A round cupboard, 375 mm high, forms the pedestal of a table, and this part is its curved back wall. Measure from the drum's axis and lower end. The finished outside, under 0.6 mm of veneer, has a radius of 136.9 mm. Floor and ceiling discs, 17 mm thick and 120.4 mm in radius, lie flush with the two ends; each has a tongue 8 mm thick, level with its inner face, that reaches a radius of 127.7 mm over the rear 160 degrees. The discs slide in from the front. Solid posts cap the wall's upright edges, 97 degrees either side of the back. Four shelf pins, 4.9 x 20 mm, stand 11 mm into the cupboard at 30 degrees either side of the back, 178.6 and 196.5 mm up. The wall carries 500 N downward, and a lean on the table's rim pulls the ceiling up with about 350 N. Nothing may pierce the outside. Yearly need: 60.

A wall this tight in radius can't be bent from one board, so I laminate ten cross-laid plies of 1.5 mm over a form. Each ply strains only 0.75 / 122 = 0.6%. The wall comes to 15 mm and the bore to 121.9 mm in radius, 1.5 mm clear of the discs.

Fifteen millimetres leaves room for blind joints. The disc grooves are 6 mm deep and 8.2 mm wide, with 9 mm of wall behind them, and they run out at the upright edges so that the tongues can enter from the front. The pin holes are 5 mm in diameter and 9 mm deep, drilled from inside, and stop 6 mm short of the outer face.

Strength is ample. At a groove about 4,000 mm² of wall remains, so 500 N gives 0.13 MPa. The 8.8 mm lip beyond the groove takes the 350 N pull over some 350 mm of length.

The part in CadQuery (millimetres):

```python
"""Drum shell."""

import cadquery as cq

VENEER = 0.6
GLUE, FIT = 0.05, 0.2  # glue line on round seats, and a tongue's play in its groove
DRUM_D, DRUM_H = 275, 375
PLIES, PLY_T = 10, 1.5  # cross-laid and glued over a form, under the veneer
WALL = PLIES * PLY_T
DRUM_R = DRUM_D / 2
PLY_R = DRUM_R - VENEER
BORE_R = PLY_R - WALL
DOOR_SPAN = 150  # degrees of doorway, centred on the front
LIP_ANGLE = 8  # solid wood between a seam and the plywood
JAMB_AT = 180 - DOOR_SPAN / 2  # from the middle of the back
SHELL_SPAN = 2 * (JAMB_AT - LIP_ANGLE)
DISC_T = 17
TONGUE_T = 8
GROOVE_DEPTH = 6
SHELF_T = 12
SHELF_PLAY = 1
SHELF_PIN_D = 5
SHELF_PIN_DEPTH = 9
SHELF_PIN_AT = 30
SHELF_SLOT = SHELF_T + SHELF_PLAY


def shelf_pin_holes(angle):
    """Under and over the back of the shelf, so that it cannot tip."""
    rise = (SHELF_SLOT + SHELF_PIN_D) / 2 - GLUE
    lead = 1  # starts clear of the curved bore
    return (
        cq.Workplane("YZ", origin=(BORE_R - lead, 0, DRUM_H / 2))
        .pushPoints([(0, -rise), (0, rise)])
        .circle(SHELF_PIN_D / 2)
        .extrude(lead + SHELF_PIN_DEPTH)
        .rotate((0, 0, 0), (0, 0, 1), angle)
    )


part = (
    cq.Workplane("XZ")
    .moveTo(BORE_R, 0)
    .lineTo(PLY_R, 0)
    .lineTo(PLY_R, DRUM_H)
    .lineTo(BORE_R, DRUM_H)
    .close()
    .revolve(SHELL_SPAN, (0, 0, 0), (0, 1, 0))
    .rotate((0, 0, 0), (0, 0, 1), -SHELL_SPAN / 2)
)

# grooves for the discs
groove = cq.Workplane("XY").circle(BORE_R + GROOVE_DEPTH).extrude(TONGUE_T + FIT)
part = part.cut(groove.translate((0, 0, DISC_T - TONGUE_T - FIT)))
part = part.cut(groove.translate((0, 0, DRUM_H - DISC_T)))

for angle in (-SHELF_PIN_AT, SHELF_PIN_AT):
    part = part.cut(shelf_pin_holes(angle))

result = part
```
